A sprung landing leg must be able to rock a little in its mounts, without metal touching metal. I need the cushion that goes between the leg and a flat metal saddle. One sits above and one below the leg at each mount, which makes eight in an aircraft and 480 a year.

The saddle is 100 x 24 mm. Two sleeves of 14 mm outside diameter butt on it and go through the cushion, 26 mm to each side of its centre. The sleeves also fix the gap between leg and saddle at exactly 7 mm once the screws are tight. On a hard landing one cushion takes about 1.8 kN. It hangs in the open under the belly, in sun, rain and frost down to -10 °C.

Sun, ozone and rain point to EPDM. At 50 Shore A it is soft enough to let the leg rock, and 1.8 kN over about 2,040 mm² is only 0.9 MPa.

The pad is 8 mm thick in a 7 mm gap. That 1 mm, or 12.5%, keeps it tight when the leg unloads the pad, so it neither rattles nor creeps out. More squeeze would stiffen the mount.

Its outline matches the saddle at 100 x 24 mm, with 6 mm corners. The two holes are 14.4 mm, so it slides over the sleeves by hand but can't wander.

A flat pad needs no mould: it is laser-cut from sheet, and all eight positions take the same piece.

The part in FreeCAD (millimetres):

```python
"""Leg rubber."""

import FreeCAD as App
import Part
from FreeCAD import Vector

PLAY = 0.2  # the holes are wider than the sleeves by twice this
LEG_BOLTS = (52, 224)
LEG_SEAT = (100, 24)
LEG_RUBBER = (8, 7)
LEG_SLEEVE_DIAMETER = 14


def about(middle, size):
    return middle - size / 2, middle + size / 2


thickness = LEG_RUBBER[0]
hole = LEG_SLEEVE_DIAMETER + 2 * PLAY

length, width = LEG_SEAT
seat = Part.makeBox(length, width, thickness, Vector(-length / 2, -width / 2, -thickness / 2))
corners = [e for e in seat.Edges if e.BoundBox.ZLength > thickness / 2]
seat = seat.makeFillet(6, corners)

for x in about(0, LEG_BOLTS[0]):
    seat = seat.cut(Part.makeCylinder(hole / 2, thickness + 2, Vector(x, 0, -thickness / 2 - 1)))

result = seat
Part.show(result)
```
